- Holds one end of the upper trunk belt beside the wearer of a walking exoskeleton.
- Heights are from the hip axis. It stands on an arm's top edge at 166 mm, in a seat 22.1 mm wide and 10 deep whose middle is 2 mm ahead of the axis. The seat's block ends at 194.
- Two M5 threads in the seat's floor, at 173 and 187; the screws come from the wearer's side and must lie flush.
- Belt: 50 mm webbing, centred at 262, sewn round whatever holds it.
- Pull: up to 370 N forward, with as much again inward on a slim wearer.
- Dealers want one stock item for left and right.
- 200 a year.

The forward pull acts 68 mm above the block and bends the foot with 25 Nm, which is 33 MPa on a section of 22 × 10 mm with rounded edges. The inward pull is held by the screws alone, so the section at the upper one is the weakest. Its countersunk hole and rounded edges leave a modulus of about 206 mm³: 370 × 75 / 206 = 135 MPa, or at most 173 together. 6061-T6 yields at 276, so nothing stronger is needed. It is milled from 10 mm plate, which fills the seat flush.

Above the block the plate widens forward to hold the belt's eye: a slot of 56 × 6 mm behind a 6 mm bar. The slot is longer than the webbing is wide, so the belt lies flat. All outline edges are rounded to 2 mm, at the eye above all, where a sharp edge would saw the stitching.

The M5 holes are countersunk from both faces. Turned over, the same piece fits the other side. A small window under the eye and a 1 mm flute on each face take out a little metal.

CAD program (build123d, mm):

```python
"""Upright."""

from build123d import *

ARM_Y = 138
ARM_H = 56
BLOCK_Y = (110, 194)
UPRIGHT_X, UPRIGHT_W, UPRIGHT_TOP, UPRIGHT_SCREWS = -2, 22, 296, (173, 187)
BELT_Y = 262
BELT_W = 50
EYE_BAR = 6
EYE_W = 6
EYE_R = 2
UPRIGHT_EYE = -25
UPRIGHT_T = 10
CLEAR = {3: 3.4, 4: 4.5, 5: 5.5, 6: 6.6}
SIDES = (-1, 1)


def turned(profile):
    """A body of revolution about Z from (radius, z) points."""
    with BuildPart() as part:
        with BuildSketch(Plane.XZ):
            Polygon(*profile, align=None)
        revolve(axis=Axis.Z)
    return part.part


def countersunk(m, deep):
    r, head = CLEAR[m] / 2, 1.12 * m
    return [(0, 0), (head, 0), (r, head - r), (r, deep), (0, deep)]


def holes(form, mouths, into):
    """Cuts a hole of that form into the part being built at each mouth."""
    tool = turned(form)
    add([Plane(mouth, z_dir=into).location * tool for mouth in mouths], mode=Mode.SUBTRACT)


ARM_TOP = ARM_Y + ARM_H / 2

front, rear, rail_y = UPRIGHT_X - UPRIGHT_W / 2, UPRIGHT_X + UPRIGHT_W / 2, BLOCK_Y[1] + 4
with BuildPart() as part:
    with BuildSketch() as outline:
        Polygon((front, ARM_TOP), (rear, ARM_TOP), (rear, UPRIGHT_TOP), (UPRIGHT_EYE, UPRIGHT_TOP), (UPRIGHT_EYE, rail_y), (front, rail_y), align=None)
        fillet(outline.vertices(), 3)
        for y, long in ((BELT_Y, BELT_W + EYE_W), (rail_y + 18, 24)):  # the belt's eye, and a window under it
            with Locations((UPRIGHT_EYE + EYE_BAR + EYE_W / 2, y)):
                SlotOverall(long, EYE_W, rotation=90, mode=Mode.SUBTRACT)
    extrude(amount=UPRIGHT_T / 2, both=True)
    fillet(part.edges().filter_by(Axis.Z, reverse=True), EYE_R)
    for s in SIDES:
        with BuildSketch(Plane((UPRIGHT_X, (BLOCK_Y[1] + UPRIGHT_TOP) / 2, s * UPRIGHT_T / 2))):  # flute
            SlotOverall(UPRIGHT_TOP - BLOCK_Y[1] - 12, 9, rotation=90)
        extrude(amount=-s, mode=Mode.SUBTRACT)
        holes(countersunk(5, UPRIGHT_T), [(UPRIGHT_X, y, s * UPRIGHT_T / 2) for y in UPRIGHT_SCREWS], (0, 0, -s))

result = part.part
```
